Eight equal spokes form the cage of a hose reel. The hose lies inside them, and is pulled out through one open side.

Take the reel's axis and the mid-plane of the coil as datum.

- Coil: 109 mm wide, from 352 to 412 mm radius, 10.5 kg.
- Hub disc, on the closed side: 205 mm radius, its outer face 71 mm from the mid-plane. A brake runs on that face out to 138 mm radius.
- Ring on the open side: 10 mm rod at 318 mm radius, centre 66 mm from the mid-plane, on the inside of the cage.
- Ring on the closed side: 10 mm rod at 394 mm radius, centre 86 mm from the mid-plane, on the outside.
- The floor is 462 mm below the axis.

One spoke may have to carry the whole coil for a moment. Wet hose, grit, outdoor storage. 960 a year.

Each spoke must reach round the coil from the hub and still leave the open side free, which makes it a U with one short leg. I bend it from 10 mm 304 rod: two 90 degree bends of 20 mm radius, both in one plane, so a simple stop on the bender sets every piece alike.

The long leg starts at 150 mm radius, clear of the brake, and lies on the hub disc for 55 mm of weld. The back of the U stands at 417 mm centre radius, so its inside just meets the coil at 412 mm. Its 112 mm straight takes the 109 mm coil between the bends. The short leg ends at 313 mm, flush with the inner edge of the open ring.

If one spoke holds the full 103 N at mid-width, 76 mm from its leg, it sees 103 × 76 / 98 mm³ = 80 MPa. At 422 mm outside radius the cage clears the floor by 40 mm.

CAD program (FreeCAD, mm):

```python
"""Spoke."""

import FreeCAD as App
import Part
from FreeCAD import Vector

UP = Vector(0, 0, 1)
ROD_D = 10
CAGE_R = 417
CAGE_HALF = 76
# start, heading, toward, steps
SPOKE_RUN = (
    Vector(150, 0, -CAGE_HALF),
    Vector(1, 0, 0),
    UP,
    [("FEED", CAGE_R - 170), ("BEND", 90, 20), ("FEED", 2 * CAGE_HALF - 40), ("BEND", 90, 20), ("FEED", 84)],
)


def centre_line(run):
    here, heading, toward, steps = run
    edges = []
    for word, size, *radius in steps:
        if word == "FEED":
            end = here + heading * size
            edges.append(Part.LineSegment(here, end).toShape())
        else:
            pivot, centre = heading.cross(toward), here + toward * radius[0]
            middle, end = [
                centre - App.Rotation(pivot, size * f).multVec(toward) * radius[0]
                for f in (0.5, 1)
            ]
            edges.append(Part.Arc(here, middle, end).toShape())
            bend = App.Rotation(pivot, size)
            heading, toward = bend.multVec(heading), bend.multVec(toward)
        here = end
    return Part.Wire(edges)


def stock_section(run, d):
    start, heading = run[:2]
    return Part.Wire([Part.makeCircle(d / 2, start, heading)])


result = centre_line(SPOKE_RUN).makePipeShell([stock_section(SPOKE_RUN, ROD_D)], True, False)
Part.show(result)
```
